Design one of the two levers of a sprung clip that holds a microphone on the bell of a horn. Datum: pivot axis, x towards the jaw, z outwards.

- It turns on a brass bush, 7.5 mm across, between the other lever's cheeks: inner faces at y = ±6, rounded to 6 mm radius.
- The jaws meet in a plane through the pivot, rising 8° towards the jaw. A bead of 4.5 mm lies in it at x = 9.7.
- A rubber pad is glued on. Its pocket runs from x = 11.5 to 23.8, is 14.2 wide and spans z = 4.5 to 6.8, with a 0.7 mm barb recess below at x = 15 to 18. It carries 18 N at x = 21.
- A spring, 12 mm outside and 9.6 inside, bears at x = -16.5, z = 5.5, square to the jaw plane: 25 N shut, 49 N open.
- After 20° the other lever's walls must meet ours at x = -26, z = 3.7.

Fingers may squeeze with 70 N. Expect oil and sweat. 20,000 a year.

The lever is loaded all its life by the spring, in oil and sweat, and has a detailed shape, so I mould it in PA6-GF30. It is an open channel, 18 mm wide with 2 mm walls, parted under its back; two side pins core the hinge holes.

- Two ears, 2.6 mm thick with outer faces at y = ±5.7, run 0.3 mm clear of the cheeks. Their 7.7 mm holes turn on the bush. The side walls are cut away to 6.4 mm radius for the cheeks.
- The tongue for the pad is 14 × 2.2 mm. At its root 18 N × 9.5 mm on a section modulus of 11.3 mm³ gives 15 MPa. Its barb sits on the gripping side, so the grip presses the pad onto it.
- A round recess of 2.8 mm radius clears the bead.
- The spring's seat is tilted 8°, with a 9.2 mm boss inside the coil.
- The walls' rims lie at z = 3.7 and the tail ends at x = -26, where they stop the squeeze just behind the finger.
- Ribs across the tail give grip.

The model, in FreeCAD:

```python
"""Lower lever."""

import FreeCAD as App
import Part
from FreeCAD import Vector
from math import cos, radians, sin, tan

PLAY, RUNNING = 0.3, 0.2  # between mouldings that pass each other, and across a moulded bearing
DRAFT = 0.6
LOWER_TAIL = 26
SHOULDER = 11.5
JAW = 28
LEVER_W, BACK, WEDGE = 18, 7.5, 16  # the wedge is the angle between the shut levers
LEVER_WALL = 2
LEVER_PARTING = BACK - 0.8
LOWER_RIM = 3.7  # from the pivot to the rim of the lower lever's walls
RIB_START, RIB_PITCH, RIB_LENGTHS, LINE_X = 1.8, 2.8, (15, 15, 15, 13.5, 12, 10.5), -1.5
RECESS_X, RECESS_R = 9.7, 2.8  # takes the rolled bead of the bell, behind the heels of the pads
COLLAR_R = 6
CHEEK_Y = 6
EAR_R, EAR_Y, EAR_T = 5.2, CHEEK_Y - PLAY, 2.6
SPACER_D = 7.5
TONGUE_W, TONGUE_T, TONGUE_END = 14, 2.2, 23.5
BARB_X, BARB_L, BARB_H = 15, 3, 0.7  # under the tongue, so that the grip presses the pad onto it
JAW_GAP = 0.7  # between the levers' walls, so that only the pads bear
SPRING_X = -16.5
SPRING_D = 12
SPRING_WIRE = 1.2
CEILING = BACK - LEVER_WALL
SPRING_SEAT = App.Placement(Vector(SPRING_X, 0, CEILING), App.Rotation(Vector(0, 1, 0), 180 - WEDGE / 2))
EAR_HOLE = SPACER_D + RUNNING

X, Y, Z = Vector(1, 0, 0), Vector(0, 1, 0), Vector(0, 0, 1)


def turned(*profile):
    """A solid about z through (diameter, z) points."""
    points = [Vector(d / 2, 0, z) for d, z in profile]
    return Part.Face(Part.makePolygon(points + points[:1])).revolve(Vector(), Z, 360)


def across(wire, half_width):
    """A side view in the XZ plane, extruded to both sides."""
    face = Part.Face(wire)
    face.translate(Y * -half_width)
    return face.extrude(Y * (2 * half_width))


def side_polygon(*profile):
    """A closed wire through (x, z) points."""
    points = [Vector(x, 0, z) for x, z in profile]
    return Part.makePolygon(points + points[:1])


def rectangle(z, inset, x1, x2, width, r1, r2):
    """Outline from x1 to x2, with corners of radius r1 at x1 and r2 (0 for sharp) at x2."""
    x1, x2, y = x1 + inset, x2 - inset, width / 2 - inset
    r1, r2 = r1 - inset, r2 - inset if r2 else 0
    edges = [
        Part.makeLine(Vector(x2 - r2, y, z), Vector(x1 + r1, y, z)),
        Part.makeCircle(r1, Vector(x1 + r1, y - r1, z), Z, 90, 180),
        Part.makeLine(Vector(x1, y - r1, z), Vector(x1, r1 - y, z)),
        Part.makeCircle(r1, Vector(x1 + r1, r1 - y, z), Z, 180, 270),
        Part.makeLine(Vector(x1 + r1, -y, z), Vector(x2 - r2, -y, z)),
    ]
    if r2:
        edges.append(Part.makeCircle(r2, Vector(x2 - r2, r2 - y, z), Z, 270, 360))
    edges.append(Part.makeLine(Vector(x2, r2 - y, z), Vector(x2, y - r2, z)))
    if r2:
        edges.append(Part.makeCircle(r2, Vector(x2 - r2, y - r2, z), Z, 0, 90))
    return Part.Wire(edges)


def slot(z, inset, x, length, width):
    """Outline of a slot along y."""
    r, y = width / 2 - inset, (length - width) / 2
    return Part.Wire([
        Part.makeCircle(r, Vector(x, y, z), Z, 0, 180),
        Part.makeLine(Vector(x - r, y, z), Vector(x - r, -y, z)),
        Part.makeCircle(r, Vector(x, -y, z), Z, 180, 360),
        Part.makeLine(Vector(x + r, -y, z), Vector(x + r, y, z)),
    ])


def drafted(outline, size, z, height, draft):
    """A solid that starts from the outline at z and narrows over the height."""
    inset = abs(height) * tan(radians(draft))
    return Part.makeLoft([outline(z, 0, *size), outline(z + height, inset, *size)], True, True)


def round_top(solid, radius):
    top = max(solid.Faces, key=lambda face: face.CenterOfMass.z)
    return solid.makeFillet(radius, top.Edges)


def jaw_z(x):
    """Height of the plane in which the pads meet."""
    return x * tan(radians(WEDGE / 2))


def tongue_barb():
    under = LEVER_PARTING - TONGUE_T
    return across(
        side_polygon((BARB_X, under), (BARB_X, under - BARB_H), (BARB_X + 0.5, under - BARB_H), (BARB_X + BARB_L, under)),
        TONGUE_W / 2,
    )


def lever_blank(tail, side_view):
    """The ribbed channel, tongue and spring seat that both levers have."""
    plan = (-tail, SHOULDER, LEVER_W, 1.2, 0)
    back = round_top(drafted(rectangle, plan, LEVER_PARTING, BACK - LEVER_PARTING, DRAFT), 0.7)
    walls = drafted(rectangle, plan, LEVER_PARTING, -2 * BACK, DRAFT)

    channel = (LEVER_WALL - tail, SHOULDER - LEVER_WALL, LEVER_W - 2 * LEVER_WALL, 0.8, 0.8)
    pocket = round_top(drafted(rectangle, channel, CEILING, -2 * BACK, -DRAFT), 0.5)
    tongue = Part.makeBox(
        TONGUE_END - SHOULDER + 1, TONGUE_W, TONGUE_T, Vector(SHOULDER - 1, -TONGUE_W / 2, LEVER_PARTING - TONGUE_T)
    )
    tip = [e for e in tongue.Edges if e.BoundBox.XMin > TONGUE_END - 0.1 and e.BoundBox.ZLength > TONGUE_T / 2]
    tongue = tongue.makeFillet(1.5, tip)
    lever = back.fuse(walls).cut(pocket).common(side_view).fuse(tongue).fuse(tongue_barb())

    # square to the spring, with a boss that guides it
    seat, boss = SPRING_D + PLAY, SPRING_D - 2 * SPRING_WIRE - 0.4
    clearance = turned((0, 0), (seat, 0), (seat + 0.6, 1), (0, 1))
    guide = turned((0, -1), (seat + 0.6, -1), (seat, 0), (boss, 0), (boss - 1.2, 2.5), (boss - 3.2, 2.5), (boss - 4.2, 0), (0, 0))
    clearance.Placement = SPRING_SEAT
    # half a turn buries the seam of the guide in the back
    guide.Placement = SPRING_SEAT.multiply(App.Placement(Vector(), App.Rotation(Z, 180)))
    lever = lever.cut(clearance).fuse(guide).removeSplitter()

    ribs = [
        drafted(slot, (RIB_START - tail + i * RIB_PITCH, rib_length, 0.9), BACK, 0.25, 30)
        for i, rib_length in enumerate(RIB_LENGTHS)
    ]
    line = Part.makeBox(0.4, RIB_LENGTHS[0], 0.2, Vector(LINE_X - 0.2, -RIB_LENGTHS[0] / 2, BACK - 0.1))  # fine line across the back
    return lever.multiFuse(ribs + [line])


def bead_recess():
    return Part.makeCylinder(RECESS_R, 2 * LEVER_W, Vector(RECESS_X, -LEVER_W, jaw_z(RECESS_X)), Y)


side = across(
    side_polygon(
        (-JAW, JAW),
        (-JAW, LOWER_RIM),
        (0, LOWER_RIM),
        (COLLAR_R, jaw_z(COLLAR_R) + JAW_GAP),
        (JAW, jaw_z(JAW) + JAW_GAP),
        (JAW, JAW),
    ),
    LEVER_W,
)

apex, spread = EAR_R / sin(radians(40)), tan(radians(40))
ear_x = (apex + LOWER_RIM) * spread
tangent_x, tangent_z = EAR_R * cos(radians(40)), -EAR_R * sin(radians(40))
ear_top, ear_inset = CEILING + 1, 2 * BACK * tan(radians(DRAFT))
ear_wall = Part.Face(Part.makePolygon([
    Vector(-JAW / 2, EAR_Y - EAR_T, ear_top),
    Vector(-JAW / 2, EAR_Y, ear_top),
    Vector(-JAW / 2, EAR_Y - ear_inset, ear_top - 2 * BACK),
    Vector(-JAW / 2, EAR_Y - EAR_T + ear_inset, ear_top - 2 * BACK),
    Vector(-JAW / 2, EAR_Y - EAR_T, ear_top),
])).extrude(X * JAW)
ear_arc = Part.Arc(Vector(-tangent_x, 0, tangent_z), Vector(0, 0, -EAR_R), Vector(tangent_x, 0, tangent_z)).toShape()
ear_sides = Part.makePolygon([
    Vector(tangent_x, 0, tangent_z),
    Vector(ear_x, 0, LOWER_RIM),
    Vector(ear_x, 0, ear_top),
    Vector(-ear_x, 0, ear_top),
    Vector(-ear_x, 0, LOWER_RIM),
    Vector(-tangent_x, 0, tangent_z),
])
ear = across(Part.Wire([ear_arc] + ear_sides.Edges), LEVER_W / 2).common(ear_wall)

# room for the upper lever's cheeks
cheek_room = Part.makeCylinder(COLLAR_R + 0.4, LEVER_W, Vector(0, EAR_Y, 0), Y)
pivot_hole = Part.makeCylinder(EAR_HOLE / 2, 2 * LEVER_W, Vector(0, -LEVER_W, 0), Y)

result = (
    lever_blank(LOWER_TAIL, side)
    .multiFuse([ear, ear.mirror(Vector(), Y)])
    .cut(cheek_room)
    .cut(cheek_room.mirror(Vector(), Y))
    .cut(bead_recess())
    .cut(pivot_hole)
    .removeSplitter()
)
Part.show(result)
```
